The left side of a robot's shoulder holds a belt drive that needs a removable cover. Positions: x outward from the middle plane, y backward from the waist axis, z up from the bench.

1. Frame: a wall from x = 61 to its outer face at x = 69, set 4.5 mm inside the side outline of items 3 and 4, with its foot at z = 86 and M4 threads at (y, z) = (−68, 104), (68, 104), (68, 175) and (−92, 254).
2. The drive's screw heads reach x = 101.
3. The cover continues its neighbours' faces. The front panel passes y = −95 at z = 77 and leans 7.3° forward. The rear cover is upright at y = 94, turns at z = 302 on R 55 and rises forward at 19°. Both end at x = 60.7.
4. The shoulder joint lies at y = −100, z = 350, and its round end has R 77.
5. The base below turns relative to the cover; its top is at z = 75.
6. Keep within x = 120.

Indoor use, 200 a year.

The drive sets the depth. Its screw heads reach x = 101, so with a 2.5 mm wall the main face lies at x = 106 and leaves 2.5 mm inside. A shallow dome over the joint adds another 2.5 mm.

In side view the outline follows the front panel, the rear cover and the R 77 round end. The rim starts at x = 61.5, 0.8 mm from the neighbours, and laps over the frame's wall. The foot stops at z = 77, which keeps 2 mm above the turning base.

One large, deep shell with rounded edges and built-in screw seats suits moulded ABS. It leaves the mould along x, with 1.5° on the sides, 1° on the foot and R 16 round the outer edge, except along the foot, where the edge is square.

Four wells sink the heads of the M4 screws to x = 71.5, onto a 2.5 mm floor that stands on the frame's face at x = 69. Each well is a hollow boss, so the screw clamps plastic on metal and the large face is not bent. The bosses' roots have a 0.6 mm radius.

The model, in FreeCAD:

```python
"""Left shoulder cover, drawn as the right one and mirrored.

X points to the robot's right here, so the cover lies at negative X; Y and Z are the brief's."""

import math
import FreeCAD as App
import Part
from FreeCAD import Vector

SHOULDER_HEIGHT, SHOULDER_SHIFT = 350, 100
J2_AT = (-SHOULDER_SHIFT, SHOULDER_HEIGHT)
WALL = 2.5
MOULD_DRAFT = 1
NOOK, RIB_ROOT = WALL / 2, 0.6  # the radii in a moulding's inside corners, and at the roots of its ribs
CLEARANCE = {3: 3.4, 3.5: 3.9, 4: 4.5, 5: 5.5, 6: 6.6, 8: 9}
WELL = {3: (6.6, 10.2), 4: (8.8, 12.8)}  # a sunk cover screw: its well and its boss
J2_OUTER = 69
CHEEK_R, CHEEK_EDGE, CHEEK_DOME, SHOULDER_HALF, COVER_RIM = 77, 16, (54, 2.5), 106, 61.5
BODY_FOOT, BODY_FRONT, BODY_LEAN, BODY_BLEND = 77, 95, 7.3, 14
BODY_BACK, BODY_TOP, BODY_SLOPE, BODY_CORNER = 94, 302, 19, 55
SIDE_SCREWS = [(-68, 104), (68, 104), (68, 175), (-92, 254)]

ACROSS = Vector(1, 0, 0)  # sketches in (y, z), drawn along X


def tan(degrees):
    return math.tan(math.radians(degrees))


def cone(seat, d, z0, z1, draft):
    """A round of diameter d at z0 that widens toward z1 by the draft."""
    height = z1 - z0
    return Part.makeCone(d / 2, d / 2 + height * tan(draft), height, seat + ACROSS * z0, ACROSS)


FRONT_SEAT = App.Placement(Vector(0, -BODY_FRONT, BODY_FOOT), App.Rotation(ACROSS, BODY_LEAN))
SLOPE_SEAT = App.Placement(Vector(0, BODY_BACK, BODY_TOP), App.Rotation(ACROSS, -BODY_SLOPE))  # the top of the body runs from here toward -Y


def shoulder_outline(x, inset):
    """The shoulder from the side, carried on below its foot: a leaning front, the round cheek and a sloping back."""
    cheek = Vector(0, *J2_AT)
    reach = CHEEK_R + BODY_BLEND

    # centres of the two nooks beside the cheek, and of the rounded back corner
    at = FRONT_SEAT.inverse().multVec(cheek)
    front_nook = FRONT_SEAT.multVec(Vector(0, -BODY_BLEND, at.z - math.sqrt(reach**2 - (at.y + BODY_BLEND) ** 2)))
    at = SLOPE_SEAT.inverse().multVec(cheek)
    back_nook = SLOPE_SEAT.multVec(Vector(0, at.y + math.sqrt(reach**2 - (BODY_BLEND - at.z) ** 2), BODY_BLEND))
    corner = SLOPE_SEAT.multVec(Vector(0, -BODY_CORNER * tan((90 - BODY_SLOPE) / 2), -BODY_CORNER))

    inward = FRONT_SEAT.Rotation.multVec(Vector(0, 1, 0))
    rise = FRONT_SEAT.Rotation.multVec(Vector(0, 0, 1))
    upward = SLOPE_SEAT.Rotation.multVec(Vector(0, 0, 1))
    backward = Vector(0, 1, 0)
    to_front = (front_nook - cheek).normalize()
    to_back = (back_nook - cheek).normalize()

    def arc(centre, radius, start, middle, end):
        return [centre + Vector(x, 0, 0) + Vector(d).normalize() * radius for d in (start, middle, end)]

    arcs = [
        arc(front_nook, BODY_BLEND + inset, inward, inward - to_front, to_front * -1),
        arc(cheek, CHEEK_R - inset, to_front, Vector(0, -1, 1), to_back),
        arc(back_nook, BODY_BLEND + inset, to_back * -1, to_back * -1 - upward, upward * -1),
        arc(corner, BODY_CORNER - inset, upward, upward + backward, backward),
    ]
    low = BODY_FOOT - 50
    first, last = arcs[0][0], arcs[3][2]
    front_foot = first - rise * ((first.z - low) / rise.z)
    back_foot = Vector(x, last.y, low)
    curves = [
        Part.LineSegment(front_foot, first),
        Part.Arc(*arcs[0]),
        Part.Arc(*arcs[1]),
        Part.Arc(*arcs[2]),
        Part.LineSegment(arcs[2][2], arcs[3][0]),
        Part.Arc(*arcs[3]),
        Part.LineSegment(last, back_foot),
        Part.LineSegment(back_foot, front_foot),
    ]
    return Part.Wire([c.toShape() for c in curves])


SIDE_SEATS = [Vector(J2_OUTER, y, z) for y, z in SIDE_SCREWS]


def wells(seats, m):
    """The sunk seats of a cover's screws, seen from outside."""
    return [cone(seat, WELL[m][0], WALL, 70, MOULD_DRAFT) for seat in seats]


def bosses(seats, m):
    return [cone(seat, WELL[m][1], 0, 70, MOULD_DRAFT) for seat in seats]


def screw_holes(seats, m):
    return [Part.makeCylinder(CLEARANCE[m] / 2, WALL + 0.4, seat - ACROSS * 0.2, ACROSS) for seat in seats]


def dish(inset, rim, top, edge, draft):
    """A cover's body, drawn along X from its rim, with a rounded edge."""
    narrowed = inset + (top - rim) * tan(draft)
    body = Part.makeLoft([shoulder_outline(rim, inset), shoulder_outline(top, narrowed)], True, True)
    edges = [e for e in body.Edges if e.CenterOfMass.x > top - 0.01 and e.CenterOfMass.z > BODY_FOOT - 49]
    return body.makeFillet(edge, edges)


def dome(at, x, radius, height, under=0):
    """A shallow spherical cap on the face at x, or the one that lies a wall under it."""
    sphere = (radius**2 + height**2) / (2 * height) - under
    centre = Vector(x + height - under - sphere, *at)
    foot = math.degrees(math.asin((sphere - height - 1) / sphere))
    return Part.makeSphere(sphere, centre, ACROSS, foot, 90, 360)


def side_cover_body(wall=0):
    body = dish(wall, COVER_RIM, SHOULDER_HALF - wall, CHEEK_EDGE - wall, 1.5)
    body = body.fuse(dome(J2_AT, SHOULDER_HALF, *CHEEK_DOME, wall)).removeSplitter()

    def foot(x):
        return BODY_FOOT + wall + (x - COVER_RIM) * tan(MOULD_DRAFT)

    x0, x1 = COVER_RIM - 10, SHOULDER_HALF + 10
    corners = [(x0, 0), (x1, 0), (x1, foot(x1)), (x0, foot(x0)), (x0, 0)]
    below = Part.Face(Part.makePolygon([Vector(x, -300, z) for x, z in corners]))
    body = body.cut(below.extrude(Vector(0, 600, 0)))
    if wall:
        edges = [
            e for e in body.Edges
            if e.CenterOfMass.x > COVER_RIM + 0.01
            and all(abs(v.Z - foot(v.X)) < 0.001 for v in e.Vertexes)
        ]
        body = body.makeFillet(NOOK, edges)
    return body


def side_cover_outside():
    return side_cover_body().cut(wells(SIDE_SEATS, 4))


def make_right_shoulder_cover():
    room = side_cover_body(WALL).cut(bosses(SIDE_SEATS, 4))
    roots = [
        e for e in room.Edges
        if e.CenterOfMass.x > SHOULDER_HALF - WALL - 0.1 and e.isClosed() and 1 < e.Length < 60
    ]
    room = room.makeFillet(RIB_ROOT, roots)
    return side_cover_outside().cut(room).cut(screw_holes(SIDE_SEATS, 4))


solid = make_right_shoulder_cover()

result = solid.mirror(Vector(0, 0, 0), Vector(1, 0, 0))
Part.show(result)
```
